- Top plate of a drone catapult's carriage; it ties the side plates, push arm and wing supports together.
- Datum: centre line, front of the side plates, at their top edge.
- Side plates: 42 to 48 mm out, 190 mm long. M3 threads are 45 mm out, at 5, 12, 52, 95, 138 and 181 mm.
- Rollers 12 mm wide and 30 mm across, centred 31.8 mm out at 29 and 161 mm, rise 4 mm above the plates.
- The arm's foot is 40 mm wide, from −14 to 46 mm, with M5 screws 14 mm out at −6 and 38 mm. It brings 290 N·m, lifting its front. A buffer stands ahead of −14 mm.
- Wing supports: M5 screws 12 and 32 mm out, at 268 mm.
- An arrest rope pulls there with 2,300 N, 23 mm off centre, 12 mm down.
- Hand-carried, in rain. 200 a year.

The loads of arm, wing and rope meet in this plate, yet it has to be light. It is 6 mm 7075-T6, laser-cut, with its holes drilled in a jig.

The arm's moment is the hard case. Tipping about the foot's rear edge, it lifts the front screws with 290/0.052 = 5.6 kN, which the deck carries sideways to the plates. That calls for the stronger alloy. The roller slots, 31 × 14 mm, lie in this path, so their ends are round. They leave 1 mm beside each roller.

Over the plates the deck is 100 mm wide. Behind them it narrows to a 44 mm tongue, then widens to 84 mm for the wing supports' four screws. The rope pulls 15 mm below its mid-plane and 23 mm aside: 34,500/264 + 52,900/1,936 + 2,300/264 = 167 MPa. A 20 mm radius leads the load into the tongue. The front narrows to 44 mm, just wider than the arm's foot, and ends level with it.

The part in build123d (millimetres):

```python
"""Deck."""

from build123d import *

CLEAR = {3: 3.4, 4: 4.5, 5: 5.5, 6: 6.6, 10: 10.5}
RAIL = 75
BRACKET_Y = 86
BRACKET_T = 10
BUSH_T = 3
SIDE_SPRING = dict(wire=2.6, outer=17.5, active_coils=11, free_length=70, fitted_length=68)
TOP_SPRING = dict(wire=3.2, outer=18, active_coils=14, free_length=109, fitted_length=107)
TIE_T = 5
PAD_L = 28
SEAT_T = 2
BLOCK_YS = (29, 90)
BLOCK_L = 28
TIE_Y = BRACKET_Y + BRACKET_T + SIDE_SPRING["fitted_length"]
TOP_SEAT_Y = BLOCK_YS[0] + BLOCK_L / 2 + BUSH_T + TOP_SPRING["fitted_length"]
SIDE_PAD_FACE, TOP_PAD_FACE = TIE_Y + TIE_T + PAD_L, TOP_SEAT_Y + SEAT_T + PAD_L
NOSE_Y = TOP_PAD_FACE - SIDE_PAD_FACE
PLATE_X = 42
PLATE_T = 6
PLATE_L = 190
ROLLER_D, ROLLER_W, ROLLER_X, ROLLER_PLAY = 30, 12, 36, 0.5  # x of the bearing's outer face; play under the rail
ROLLER_FLOOR = 1.8
TREAD_X = ROLLER_X + ROLLER_FLOOR - ROLLER_W / 2
UPPER_BASE = 132
LOWER_BASE = 146
AXLES = [(PLATE_L / 2 + k * base / 2, z) for base, z in ((UPPER_BASE, ROLLER_D / 2), (LOWER_BASE, -RAIL - ROLLER_D / 2 - ROLLER_PLAY)) for k in (-1, 1)]
DECK_T, DECK_END, TONGUE_W, DECK_HEAD_W, DECK_HEAD_L = 6, 280, 44, 84, 24
DECK_SCREW_YS = (52, 95, 138, 181)
DECK_BOLT_YS = (5, 12)
ROLLER_SLOT_L, ROLLER_SLOT_W = 31, ROLLER_W + 2  # round-ended, since the arm's moment passes them
ARM_FOOT_W = 40
ARM_FOOT_SCREW_X, ARM_FOOT_SCREW_YS = 14, (-6, 38)
OUTRIGGER_Y = 268
OUTRIGGER_SCREW_XS = (12, 32)
SIDES = (1, -1)


def rounded(corners):
    """A face from corners (u, v) or (u, v, radius)."""
    with BuildSketch() as face:
        with BuildLine():
            Polyline(*[c[:2] for c in corners], close=True)
        make_face()
        for c in corners:
            if len(c) > 2:
                fillet(face.vertices().sort_by_distance((*c[:2], 0))[0], c[2])
    flat = face.sketch.face()
    return flat if flat.normal_at().Z > 0 else -flat


DECK_SCREWS = [(side * (PLATE_X + PLATE_T / 2), y) for side in SIDES for y in DECK_SCREW_YS]
DECK_BOLTS = [(side * (PLATE_X + PLATE_T / 2), y) for side in SIDES for y in DECK_BOLT_YS]
ARM_FOOT_SCREWS = [(side * ARM_FOOT_SCREW_X, y) for y in ARM_FOOT_SCREW_YS for side in SIDES]
OUTRIGGER_SCREWS = [side * x for side in SIDES for x in OUTRIGGER_SCREW_XS]

wide, neck = PLATE_X + PLATE_T + 2, DECK_END - DECK_HEAD_L
right = [(ARM_FOOT_W / 2 + 2, NOSE_Y, 3), (wide, 0, 3), (wide, PLATE_L, 3), (TONGUE_W / 2, PLATE_L + 30, 20), (TONGUE_W / 2, neck, 8),
         (DECK_HEAD_W / 2, neck, 3), (DECK_HEAD_W / 2, DECK_END, 3)]
with BuildPart() as deck:
    with BuildSketch():
        add(rounded(right + [(-x, y, r) for x, y, r in reversed(right)]))
        with Locations(*[(side * TREAD_X, y) for side in SIDES for y, _ in AXLES[:2]]):
            SlotOverall(ROLLER_SLOT_L, ROLLER_SLOT_W, rotation=90, mode=Mode.SUBTRACT)
        with Locations(*ARM_FOOT_SCREWS, *[(x, OUTRIGGER_Y) for x in OUTRIGGER_SCREWS]):
            Circle(CLEAR[5] / 2, mode=Mode.SUBTRACT)
        with Locations(*DECK_BOLTS, *DECK_SCREWS):
            Circle(CLEAR[3] / 2, mode=Mode.SUBTRACT)
    extrude(amount=DECK_T)

result = deck.part
```
